- Carries a roller on a cam lobe at its lower end and passes the lift to a gauge at its upper end.
- Datum: lower face of the lower guide bush. Two bushes, 20 mm bore and 12 mm long, at 0 and at 72 mm. The rod must fill both over a 30 mm stroke.
- Lower end: takes the roller holder's 8 mm spigot, 13 mm long, with a flat for an M4 set screw 7 mm from the rod's end.
- Upper end: gauge tip and a 13.5 mm spring around it. The spring's upper seat is at 116 mm.
- A fixed 4 mm dog point from the rear, at 47 mm, must keep the roller square and end the stroke both ways.
- A steel screw grips the rod's side at 16 mm.
- Play in the bushes: 0.02 mm at most. 100 a year.

The bushes' outer faces are 84 mm apart. Adding 30 mm of stroke and a 0.5 mm chamfer at each end gives 115 mm, the shortest rod that always fills both. At the top of its stroke it ends at 114.5 mm, 1.5 mm below the spring's seat.

C45 can be turned, milled and tapped soft; then the running length is induction hardened against bushes and grip screw, and ground to 19.985 mm. That leaves 0.015 mm of play.

A closed keyway, 4.1 mm wide and 2.5 mm deep, runs from 45.5 to 79.5 mm above the rod's lower end. Its two ends are the stroke's stops. The upper end has a cup 15 mm wide and 20 mm deep, which keeps the spring centred and gives the gauge a flat floor on the rod's axis. The lower bore is 15 mm deep, 2 mm more than the spigot, so the holder seats on its shoulder.

CAD program (CadQuery, mm):

```python
"""Follower rod. z = 0 is its lower end; as drawn, that stands 12.5 mm below the lower bush's lower face, which is at Z_BLOCK."""

from math import radians, tan
import cadquery as cq

LEAD_IN = 0.5
BEAM_FOOT_H = 3.5
BOX_W = 50
BOX_SKIM = 0.5
BOX_H = BOX_W - BOX_SKIM
RAIL_T = 10
Z_RAIL = BEAM_FOOT_H + BOX_H + RAIL_T
CAM_HEIGHT = 85
Z_CAM = Z_RAIL + CAM_HEIGHT
KEY_D = 4
KEY_PLAY = 0.1
KEY_DEPTH = 2.5
Z_BLOCK = 208
ROD_D = 20
ROD_L, ROD_PLAY = 115, 0.015  # it fills both honed bushes over its whole stroke
STROKE, STROKE_DOWN = 30, 18  # as drawn the rod stands 18 above the bottom of its stroke; for a higher lobe the bushes are set higher, and it starts lower
ROD_KEY_Z = 47
ROD_CUP_D, ROD_CUP_DEPTH = 15, 20
SPIGOT_D = 8
SPIGOT_L = 13
TIP_SET_Z = 7
ROLLER_D = 19
ROLLER_DROP = 23
BASE_D = 30
Z_ROLLER = Z_CAM + BASE_D / 2 + ROLLER_D / 2
Z_ROD = Z_ROLLER + ROLLER_DROP
UP = (0, 0, 1)
REAR = (0, 1, 0)


def point(d):
    """Length of a 118 degree drill's point."""
    return d / 2 / tan(radians(59))


def keyway(at, across, travel):
    """A closed keyway along z in a shaft's side, for a dog point; at is the middle of its floor."""
    return (
        cq.Workplane(cq.Plane(origin=at, xDir=UP, normal=across))
        .slot2D(travel + KEY_D, KEY_D + KEY_PLAY)
        .extrude(KEY_DEPTH)
    )


ROD_SLOT_Z = Z_BLOCK + ROD_KEY_Z + STROKE_DOWN - STROKE / 2 - Z_ROD

ROD_R = (ROD_D - ROD_PLAY) / 2
SPIGOT_DEPTH = SPIGOT_L + 2

# half section: spigot bore, outside, cup
rod = (
    cq.Workplane("XZ")
    .polyline([
        (0, SPIGOT_DEPTH + point(SPIGOT_D)),
        (SPIGOT_D / 2, SPIGOT_DEPTH),
        (SPIGOT_D / 2, LEAD_IN),
        (SPIGOT_D / 2 + LEAD_IN, 0),
        (ROD_R - LEAD_IN, 0),
        (ROD_R, LEAD_IN),
        (ROD_R, ROD_L - LEAD_IN),
        (ROD_R - LEAD_IN, ROD_L),
        (ROD_CUP_D / 2 + LEAD_IN, ROD_L),
        (ROD_CUP_D / 2, ROD_L - LEAD_IN),
        (ROD_CUP_D / 2, ROD_L - ROD_CUP_DEPTH),
        (0, ROD_L - ROD_CUP_DEPTH),
    ])
    .close()
    .revolve(360, (0, 0, 0), (0, 1, 0))
)

# set screw hole, from the rear into the spigot bore
set_hole = cq.Workplane("XZ", origin=(0, 0, TIP_SET_Z)).circle(4 / 2).extrude(-ROD_D / 2)

rod = rod.cut(set_hole).cut(keyway((0, ROD_D / 2 - KEY_DEPTH, ROD_SLOT_Z), REAR, STROKE))

result = rod
```
